Six air cylinders share one cushion of air on their rod sides, at 2.4 to 5.5 bar. I need the block that holds it. One valve fills the cushion from a 7 bar supply, one vents it through a silencer, and each cylinder has a lock valve between the cushion and its own hose. A G1/8 pressure transducer, 19.6 mm over its corners, reads the cushion.

The eight valves are alike, normally closed and tight both ways: body 26 mm across, 38 mm high, M8 stem 8 mm long with an air way through it, second port a ring of 15.2 to 22.4 mm diameter in the seat face. Hose elbows are G1/8, 14 mm across. The floor has M5 threads at (0, ±25.5) from the block's centre; a cover lies 81 mm above it. Make 5 a year, no longer than 145 mm.

The cushion itself is one 8.8 mm way drilled through the middle of a 128 × 62 × 24 mm block of 6061-T6, from both ends, which are then plugged. Every valve's ring port reaches it through a 3.2 mm hole, so all eight connect the same way.

The fill and vent valves stand at x = -48. Two short drillings from that end, 22 mm deep, bring supply and exhaust under their stems. The lock valves stand in pairs at x = -20, 20 and 48. Each has its own port in the nearest long side, 19 mm deep, ending 7.6 mm short of the cushion, so air can only pass through the valve.

The wider gap at x = 0 takes the transducer, with 1.6 mm to the valves around it. Ports 8 mm up let the elbows clear the floor by 1 mm. Milling and drilling suit five a year.

The model, in CadQuery:

```python
"""Rod manifold. A fill and a vent valve hold the middle gallery at its pressure; each cylinder's rod side reaches it through its own lock valve."""

import math
import cadquery as cq

G18, UNF_12, UNF_58 = 9.728, 12.7, 15.875  # G1/8 air port, 1/2-20 UNF, 5/8-18 UNF
pitch = {3: 0.5, 4: 0.7, 5: 0.8, 6: 1.0, 8: 1.25, 10: 1.5, 12: 1.75, 16: 1.5, G18: 0.907, UNF_12: 1.27, UNF_58: 1.411}
core = {3: 2.5, 4: 3.3, 5: 4.2, 6: 5.0, 8: 6.8, G18: 8.8, UNF_12: 11.5, UNF_58: 14.5}
clear = {3: 3.4, 4: 4.5, 5: 5.5, 6: 6.6, 8: 9.0, 12: 13.0}
run_out = 2  # pitches of drilled hole below a blind thread
manifold_w = 62
manifold_h = 24
gallery_z, row_y, feed_y, feed_d = 8, 14, 4.6, 3.2
manifold_screw_y, port_depth, station_depth = 25.5, 8.5, 10
rod_manifold_l = 128
rod_station_x = -48
lock_stations = (-20, 20, 48)  # a lock valve for the rod side of each cylinder, two at each x


def drilled(plane, points, d, depth):
    return cq.Workplane(plane).pushPoints(points).circle(d / 2).extrude(-depth)


def tapped(plane, points, d, depth, drill_depth=None):
    return drilled(plane, points, d, depth).union(
        drilled(plane, points, core[d], drill_depth or depth + run_out * pitch[d])
    )


manifold_holes = [(0, -manifold_screw_y), (0, manifold_screw_y)]
rod_valve_points = [(rod_station_x, row_y), (rod_station_x, -row_y)]
lock_points = [(x, side * row_y) for x in lock_stations for side in (1, -1)]
transducer_point = (0, 0)
rod_side_depth, lock_depth = rod_manifold_l / 2 + rod_station_x + 6, manifold_w / 2 - row_y + 2
top = cq.Plane(origin=(0, 0, manifold_h), xDir=(1, 0, 0), normal=(0, 0, 1))


def feeds(points):
    return [(x, math.copysign(feed_y, y)) for x, y in points]


def end_face(length, side):
    return cq.Plane(origin=(side * length / 2, 0, gallery_z), xDir=(0, 1, 0), normal=(side, 0, 0))


def lock_face(side):
    return cq.Plane(origin=(0, side * manifold_w / 2, gallery_z), xDir=(1, 0, 0), normal=(0, side, 0))


def manifold_body(length, points):
    """Each valve screws in over the supply (+y), the exhaust (-y) or a port of its own, and its ring groove feeds the middle gallery."""
    return (
        cq.Workplane("XY")
        .box(length, manifold_w, manifold_h, centered=(True, True, False))
        .cut(tapped(top, points, 8, station_depth, manifold_h - gallery_z))
        .cut(drilled(top, feeds(points), feed_d, manifold_h - gallery_z + 2))
        .cut(drilled(top, manifold_holes, clear[5], manifold_h))
    )


manifold = (
    manifold_body(rod_manifold_l, rod_valve_points + lock_points)
    .cut(tapped(end_face(rod_manifold_l, -1), [(row_y, 0), (-row_y, 0)], G18, port_depth, rod_side_depth))
    # the middle gallery runs from end to end, with a port at each end
    .cut(tapped(end_face(rod_manifold_l, -1), [(0, 0)], G18, port_depth, rod_manifold_l))
    .cut(drilled(end_face(rod_manifold_l, 1), [(0, 0)], G18, port_depth))
)
for side in (1, -1):
    manifold = manifold.cut(tapped(lock_face(side), [(x, 0) for x in lock_stations], G18, port_depth, lock_depth))
manifold = manifold.cut(tapped(top, [transducer_point], G18, port_depth, manifold_h - gallery_z))

result = manifold
```
